Close the engine end of a generator cabinet, 515 mm wide with 45 mm corners, round to seams 148 mm from the end face. Measure x inward from that face, y from mid-width (front negative), z from the lower edge.

- Base rim, 25 mm deep: M6 at z 12; y 0 and ±175, and x 136 at the back. A plain 6.6 mm hole at x 136 in front stays empty.
- Deck, underside z 610: M6 at x 17, y ±120 and x 91.5, y ±240.5.
- Front wall: M6 through the seam, y −243.5, z 325 and 445.
- Lid hinge, back: M5 at x 91 and 123, z 596.
- Hand pockets, front and back: 91 × 45 at x 91.5, z 509, lifting 430 N each.
- Hatch opening: 274 wide, 203 high, centre y 25, z 455.
- Door latch: bolt 18 high at z 141, y −245 to −237, entering the seam 6.5 mm.
- Lid catch, not fitted: empty 5.5 mm holes in front at x 107, z 556.5 and 586.

Outdoors; 3,000 yearly.

I make the end and both corners from one sheet, so no seam falls on a corner, where rain and knocks arrive. It is 1.2 mm DC01, laser-cut, flanged in the flat, then rolled to the 45 mm corners and powder-coated.

Flanges stiffen the thin sheet and make the joints. A 30 mm one along the top carries the deck. It stops short of the rolled corners, which couldn't be formed with it. Cut level with the foot of the flange's bend, the sheet there would end 3.6 mm below the deck and let rain in by a slot some 80 mm long at each corner. So the corners' top edge rises 3.1 mm more, to z 609.5, which leaves 0.5 mm for the cut and the coat. Reliefs 1.5 mm wide part it from the flanges, and the top flanges stop 5 mm short of the seams. Once the deck is on, a dab of silicone sealant fills these small gaps. After coating, a strip of closed-cell foam tape, 15 mm wide and 45 mm long, shuts the lid catch's two empty holes from behind. A 28 mm flange at each seam starts 3 mm above the base's floor. The front one takes the front wall's screws, and a slot 24 mm high in it is the latch's keeper.

Deck and hinge screws get clinch nuts, since their backs are hard to reach later. The base screws pass through 6.6 mm holes. Two hands lift 860 N, which the four M6 screws into the base share at 215 N each. The pocket openings have 3 mm corners and the hatch's 15 mm.

CAD program (FreeCAD, mm):

```python
"""Right wall.

x runs from the cabinet's mid-length, with the end face at 388; z runs from the ground, with the wall's lower edge at 145.
"""

import FreeCAD as App
import Part
from FreeCAD import Vector

LENGTH = 776
WIDTH = 515
CORNER = 45
X, Y = LENGTH / 2, WIDTH / 2
T = 1.2
BOTTOM, WALL_TOP, LID_EDGE = 145, 755, 759.5
SEAM = 240  # where the end walls meet the front and the back
SEAM_FLANGE = 28
TOP_FLANGE = 30
CORNER_GAP = 0.5  # from the corners' top edge up to the deck
RELIEF = 1.5  # between that edge and the top flanges
RIM_Z = 157
RIM_END = 175
RIM_RETURN = 252
HATCH_L = 294
HATCH_W = 223
HATCH_R = 25
HATCH_LAP = 10
OPENING = (HATCH_L - 2 * HATCH_LAP, HATCH_W - 2 * HATCH_LAP, HATCH_R - HATCH_LAP)
GRIP_X = 296.5
GRIP_Z = 654
GRIP_L = 91
GRIP_H = 45
CATCH_X = 281
CATCH_WALL_Z = (701.5, 731)
CATCH_D = 5.5  # empty holes, shut from behind with foam tape
HINGE_HOLES = 32
LATCH_Z = 286
BOLT_W = 18
BOLT_FRONT = -12.7
BOLT_BACK = -20.5
DECK_INSET = 17
BASE_TOP = 170
CRANK_Y = 25
CLEAR = {4: 4.5, 5: 5.5, 6: 6.6, 8: 9, 10: 11}  # clearance holes
CLINCH = {5: (6.4, 8.7, 2), 6: (8.7, 11, 4)}  # shank, body, height
BOTH = (-1, 1)

AX, AY, AZ = Vector(1, 0, 0), Vector(0, 1, 0), Vector(0, 0, 1)

END_SCREWS = [Vector(X, y, RIM_Z) for y in (-RIM_END, 0, RIM_END)]
SEAM_SCREWS = [Vector(SEAM + T, -Y + SEAM_FLANGE / 2, z) for z in (470, 590)]
DECK_SCREWS = [*[Vector(X - DECK_INSET, y, WALL_TOP) for y in (-120, 120)],
               *[Vector(GRIP_X, s * (Y - DECK_INSET), WALL_TOP) for s in BOTH]]
HINGE_SCREWS = [Vector(CATCH_X + i * HINGE_HOLES / 2, Y, (WALL_TOP + LID_EDGE) / 2 - HINGE_HOLES / 2) for i in BOTH]


def holes(axis, places, d, reach=8):
    return [Part.makeCylinder(d / 2, 2 * reach, p - axis * reach, axis) for p in places]


def rounded_box(l, w, h, centre, axis, r):
    """Box about its centre, with the edges along axis rounded."""
    box = Part.makeBox(l, w, h, centre - Vector(l / 2, w / 2, h / 2))
    edges = [e for e in box.Edges if abs(e.tangentAt(e.FirstParameter).dot(axis)) > 0.99]
    return box.makeFillet(r, edges)


def bent(foot, corner, end, sweep, inside=T):
    """Sheet bent once, given by its outer face; inside radius T unless given."""
    u = (foot - corner).normalize()
    v = (end - corner).normalize()
    middle = (u + v).normalize()
    outside = inside + T
    centre = corner + (u + v) * outside

    outer_1, outer_2 = centre - v * outside, centre - u * outside
    inner_1, inner_2 = centre - v * inside, centre - u * inside
    edges = [
        Part.LineSegment(foot, outer_1),
        Part.Arc(outer_1, centre - middle * outside, outer_2),
        Part.LineSegment(outer_2, end),
        Part.LineSegment(end, end + u * T),
        Part.LineSegment(end + u * T, inner_2),
        Part.Arc(inner_2, centre - middle * inside, inner_1),
        Part.LineSegment(inner_1, foot + v * T),
        Part.LineSegment(foot + v * T, foot),
    ]
    return Part.Face(Part.Wire([e.toShape() for e in edges])).extrude(sweep)


FLANGE_FROM, FLANGE_TO = BASE_TOP + 3, WALL_TOP - 3 * T  # the walls' side flanges clear base and top flanges

# The wall round the end, as far as the middle
wrap = bent(
    Vector(SEAM + 2 * T, Y, BOTTOM), Vector(X, Y, BOTTOM), Vector(X, 0, BOTTOM),
    AZ * (FLANGE_TO - BOTTOM), CORNER - T,
)

# Flanges along the top and the seams
end_y = Y - CORNER - 5
end_flange = bent(
    Vector(X, -end_y, FLANGE_TO), Vector(X, -end_y, WALL_TOP), Vector(X - TOP_FLANGE, -end_y, WALL_TOP),
    AY * (2 * end_y),
)
seam_flange = bent(
    Vector(X - CORNER, Y, FLANGE_FROM), Vector(SEAM, Y, FLANGE_FROM), Vector(SEAM, Y - SEAM_FLANGE, FLANGE_FROM),
    AZ * (FLANGE_TO - FLANGE_FROM),
)
side_flange = bent(
    Vector(SEAM + 5, Y, FLANGE_TO), Vector(SEAM + 5, Y, WALL_TOP), Vector(SEAM + 5, Y - TOP_FLANGE, WALL_TOP),
    AX * (X - CORNER - 5 - (SEAM + 5)),
)

# The corners' top edge, which rises between the top flanges to keep rain out
inset = CORNER + 5 - RELIEF
corner_edge = bent(
    Vector(X - inset, Y, FLANGE_TO), Vector(X, Y, FLANGE_TO), Vector(X, Y - inset, FLANGE_TO),
    AZ * (WALL_TOP - CORNER_GAP - FLANGE_TO), CORNER - T,
)

pieces = [end_flange]
for piece in (wrap, seam_flange, side_flange, corner_edge):
    pieces += [piece, piece.mirror(Vector(0, 0, 0), AY)]
wall = pieces[0].multiFuse(pieces[1:]).removeSplitter()

# Grips, and the opening over the air cleaner and the fuel filter
grips = rounded_box(GRIP_L, WIDTH + 4, GRIP_H, Vector(GRIP_X, 0, GRIP_Z), AY, 3)
opening = rounded_box(4, OPENING[0], OPENING[1], Vector(X, CRANK_Y, 600), AX, OPENING[2])

screws = (
    holes(AX, END_SCREWS, CLEAR[6])
    + holes(AY, [Vector(RIM_RETURN, 0, RIM_Z)], CLEAR[6], Y + 8)
    + holes(AX, SEAM_SCREWS, CLEAR[6])
    + holes(AZ, DECK_SCREWS, CLINCH[6][0])
    + holes(AY, HINGE_SCREWS, CLINCH[5][0])
    + holes(AY, [Vector(CATCH_X, -Y, z) for z in CATCH_WALL_Z], CATCH_D)
)

keeper = Part.makeBox(
    T, BOLT_FRONT - BOLT_BACK + 2.3, BOLT_W + 6,
    Vector(SEAM, -Y - BOLT_FRONT - 0.3, LATCH_Z - (BOLT_W + 6) / 2),
)

for tool in [grips, opening, *screws, keeper]:
    wall = wall.cut(tool)

result = wall.removeSplitter()
Part.show(result)
```
